Sitters on a tripod stool need a rest for their feet on every side, and the same part has to stop the legs from spreading.

Take the floor and the stool's vertical axis as datum. Three wooden legs stand 120° apart, 30 mm wide and 25 mm thick, leaning inward by 16.5°. Their inner faces are at radius 202 at the floor. Each may be recessed by up to 3 mm and can take a wood screw. You work inside the legs.

The lowest seat is 650 mm high, and the rest must be at least 380 mm below it. During assembly a 176 mm disc has to pass up through the middle.

A foot or a heel may press down with 1,000 N anywhere. Each leg pulls outward with up to 320 N. Shoes scrape the part daily, indoors. 5,000 a year.

A closed hoop serves every side and ties all three legs in one piece. It is 16 x 2 mm S355 tube on a 135 mm radius. That is over eight tube diameters, so it rolls without trouble. Seated 2.5 mm into the legs, it lies 207 mm up, with its top 435 mm below the lowest seat.

The worst load is midway between two legs, 283 mm apart along the hoop. Taken as a beam resting freely on them, the tube sees at most 1,000 × 283 / 4 / 275 = 257 MPa, and the steel yields at 355.

The butt weld is 20° from a leg, where a load midway in its own bay bends the hoop little. At each leg a 5.5 mm hole runs through both walls, square to the leg, for a screw from inside. The holes are drilled after rolling, and also drain the plating bath. Chrome stands up to shoes.

CAD program (CadQuery, mm):

```python
"""Footring. A rolled hoop, butt-welded 40 degrees round from +X towards +Y and dressed flush.

The origin is on the stool's axis, 207 mm above the floor, with z up.
"""

from math import radians, tan
import cadquery as cq

LEG_ANGLES = (60, 180, 300)
SPLAY = 16.5
RING_R = 135  # centre line
TUBE_D = 16
TUBE_WALL = 2
CLEAR_D = 5.5
SLOPE = tan(radians(SPLAY))
OUTWARD = (1, 0, SLOPE)

ring = (
    cq.Workplane("XZ", origin=(RING_R, 0, 0))
    .circle(TUBE_D / 2)
    .circle(TUBE_D / 2 - TUBE_WALL)
    .revolve(360, (-RING_R, 0, 0), (-RING_R, 1, 0), clean=False)
)

clearance = (
    cq.Workplane(cq.Plane((RING_R, 0, 0), (0, 1, 0), OUTWARD))
    .workplane(offset=-TUBE_D)
    .circle(CLEAR_D / 2)
    .extrude(2 * TUBE_D)
)
for angle in LEG_ANGLES:
    ring = ring.cut(clearance.rotate((0, 0, 0), (0, 0, 1), angle), clean=False)

result = ring
```
